A 600 g battery pack must stay put in a sealed, dry box while the robot round it is tilted, turned over and set down hard, which I take as 5 g or 30 N in any direction away from the floor. Two screw seats, 7.2 mm across and cored for 3.5 mm screws, stand 164 mm apart; from the point midway between them, at their top, the pack's top is 46 mm up and its ends are 69 mm out toward each seat. A 3 mm foam pad on the pack is to be squeezed to 2 mm, and a motor's underside hangs 52 mm above the seats. Production is 20,000 a year.

There are only 4 mm between the squeezed pad and the motor above, so whatever crosses the pack has to be thin. A plastic bar would be too limp at that height. I use 1 mm stainless strip, 18 mm wide, bent into a bridge: its underside is 48 mm above the seats and its top 49, which leaves 3 mm to the motor.

Taken as a freely supported beam of 142 mm under 30 N, the bridge sees 30 × 142/8 = 530 N mm. On a section modulus of 3 mm³ that is about 180 MPa, just under the yield of soft 304. Supported so freely, it would also rise 5 × 30 × 142³/(384 × 200,000 × 1.5) = 3.7 mm in the middle and touch the motor, so it needs its legs. With 48 mm legs, even on hinged feet, the corners take about 290 N mm; that pulls the middle back by 290 × 142²/(8 × 200,000 × 1.5) = 2.4 mm and leaves a rise of 1.3 mm, inside the 3 mm.

The legs stand 1.5 mm clear of the pack's ends, so they also limit sliding. Feet turned outward take one screw each through a 4 mm hole. All bends have the same 1.5 mm inner radius, and the strip is pierced, bent and cut off in one progressive die.

CAD program (build123d, mm):

```python
"""Battery strap."""

import math
from build123d import *

CLEAR = {2.2: 2.6, 2.9: 3.4, 3.5: 4.0, 4.2: 4.8}
SEAT_Z = 38
PACK_Z = 29
PACK = (37, 138, 55)
STRAP_W = 18
STRAP_T = 1
STRAP_Y = 82


def outline(corners, inset=0.0):
    """A closed wire through corners (x, y, radius), moved inward by inset."""
    points = [Vector(*c[:2]) for c in corners]
    way = math.copysign(1, sum(a.cross(b).Z for a, b in zip(points, points[1:] + points[:1])))
    bends = []
    for k, corner in enumerate(corners):
        a, b = (points[k] - points[k - 1]).normalized(), (points[(k + 1) % len(points)] - points[k]).normalized()
        turn, left = math.atan2(a.cross(b).Z, a.dot(b)), Vector(-(a + b).Y, (a + b).X).normalized()
        hand, tip = math.copysign(1, turn), points[k] + left * (way * inset / math.cos(turn / 2))
        r = max(corner[2] - inset * way * hand, 0.2) if any(corner[2:]) else 0
        reach = r * math.tan(abs(turn) / 2)
        bends.append((tip - a * reach, tip + left * (hand * r * (1 / math.cos(turn / 2) - 1)), tip + b * reach))
    edges = []
    for bend, following in zip(bends, bends[1:] + bends[:1]):
        if bend[0] != bend[2]:
            edges.append(Edge.make_three_point_arc(*bend))
        edges.append(Edge.make_line(bend[2], following[0]))
    return Wire(edges)


STRAP_H, STRAP_IN, STRAP_END, STRAP_R = PACK_Z + PACK[2] + 2 - SEAT_Z, PACK[1] / 2 + 1.5, STRAP_Y + 7, 1.5

t, r = STRAP_T, STRAP_R
half = [(STRAP_IN, STRAP_H, r), (STRAP_IN, 0, r + t), (STRAP_END, 0), (STRAP_END, t), (STRAP_IN + t, t, r), (STRAP_IN + t, STRAP_H + t, r + t)]
with BuildPart() as strap:
    with BuildSketch(Plane.YZ):
        add(Face(outline(half + [(-y, *rest) for y, *rest in reversed(half)])))
    extrude(amount=STRAP_W / 2, both=True)
    with GridLocations(1, 2 * STRAP_Y, 1, 2):
        Hole(CLEAR[3.5] / 2)

result = strap.part
```
